A motor's fan needs a guard that also steers its air down over the housing's fins. Datum: the guard's open edge, z = 0, on the motor axis, closed end upward.

The fan is 144 mm across and turns between z = 29 and 54; the shaft ends at z = 50. Four iron lugs carry the guard. They are 24 mm wide at the top and 25.7 mm at the foot, end at 86.27 mm radius, stand at 45 degrees and every 90, and reach up to z = 25.5 with a 1.5 mm bevel. Their M4 threads point outward at z = 7.5, at 40 degrees and every 90.

Fingers (12 mm probe) must not reach the fan. Air enters from above. Stay under z = 100. Coolant splashes and the odd dropped tool are normal.

Our tumbler, which deburrs sheet parts, bends anything wider than 150 times its thickness. Plan for 3,000 a year.

The guard is a cup, deep drawn from DC01, pierced, tumbled and painted. Steel dents where plastic would crack under a dropped tool.

**Shape.** The wall is 86 mm in radius up to z = 47, then slopes in to 61 mm at z = 70. Rounded corners and a form that only widens toward the mouth suit drawing. About 15 mm stays free between fan and grille.

**Thickness.** The cup is 175 mm across its seats. At 1.21 mm the ratio is 145, within the tumbler's limit; 1.0 mm sheet would give 175.

**Seats.** Four areas are embossed out to 87.5 mm, which is 86.29 mm inside. By their nominal sizes they clear the lugs by 0.02 mm, so the screws hardly pull the wall in. Paint alone is thicker than that, so the open rim must spring a little to go on. Their upper ends meet the lugs' bevels. Screw holes are 4.5 mm.

**Grille.** 76 square holes of 8 mm at 10.5 mm pitch. They stop a 12 mm finger and give about 4,800 mm² for air.

The part in CadQuery (millimetres):

```python
"""Fan cover."""

import math

import cadquery as cq

DIAGONAL = 45  # the seats lie on the diagonals
CLEAR = {4: 4.5, 5: 5.5, 6: 6.6, 8: 9}
COVER_R, COVER_END_R, COVER_WALL_H, COVER_H, COVER_T = 86, 61, 47, 70, 1.21  # stiff enough to be tumbled
EMBOSS_W, EMBOSS_L, EMBOSS_R, COVER_SCREW_Z, COVER_SCREW_ANGLE = 29, 26, 87.5, 7.5, 40
GRILLE_HOLE, GRILLE_PITCH, GRILLE_R = 8, 10.5, 51


def four(body, start=DIAGONAL):
    """Four copies of a body around the z axis."""
    copies = body.rotate((0, 0, 0), (0, 0, 1), start)
    for i in range(1, 4):
        copies = copies.union(body.rotate((0, 0, 0), (0, 0, 1), start + 90 * i))
    return copies


def grid(dx, dy, nx=2, ny=2):
    return [(dx * (i - (nx - 1) / 2), dy * (j - (ny - 1) / 2)) for j in range(ny) for i in range(nx)]


def turned(*points):
    """A body of revolution through (r, z)."""
    return cq.Workplane("XZ").polyline(points).close().revolve(360, (0, 0, 0), (0, 1, 0))


def cover_form(inset=0):
    """The fan cover as a solid: its outside, or with an inset its inside."""
    r, top, lean = COVER_R - inset, COVER_H - inset, 0.4 * inset

    # embossed seats for the four lugs
    seat_r, seat_w = COVER_R - 1.4 * inset, EMBOSS_W + 12
    seat = (
        cq.Workplane("XY")
        .polyline([
            (seat_r - 5, -seat_w / 2),
            (seat_r + 5, -seat_w / 2 + 10),
            (seat_r + 5, seat_w / 2 - 10),
            (seat_r - 5, seat_w / 2),
        ])
        .close()
        .extrude(COVER_WALL_H)
    )
    seats = four(seat).intersect(
        turned(
            (0, 0),
            (EMBOSS_R - inset, 0),
            (EMBOSS_R - inset, EMBOSS_L - 1.5 - lean),
            (r - 2, EMBOSS_L + 2 - lean),
            (0, EMBOSS_L),
        )
    )

    return (
        turned((0, 0), (r, 0), (r, COVER_WALL_H - lean), (COVER_END_R - lean, top), (0, top))
        .edges("%CIRCLE and (not <Z)")
        .fillet(8 - inset)
        .union(seats)
    )


def grille():
    return [p for p in grid(GRILLE_PITCH, GRILLE_PITCH, 10, 10) if math.hypot(*p) < GRILLE_R]


grille_holes = (
    cq.Workplane("XY", origin=(0, 0, COVER_H))
    .pushPoints(grille())
    .rect(GRILLE_HOLE, GRILLE_HOLE)
    .extrude(-2 * COVER_T)
    .edges("|Z")
    .fillet(1)
)

cover_screw = (
    cq.Workplane("YZ", origin=(EMBOSS_R, 0, COVER_SCREW_Z))
    .circle(CLEAR[4] / 2)
    .extrude(3, both=True)
)

cover = (
    cover_form()
    .cut(cover_form(COVER_T))
    .cut(grille_holes)
    .cut(four(cover_screw, COVER_SCREW_ANGLE))
)

result = cover
```
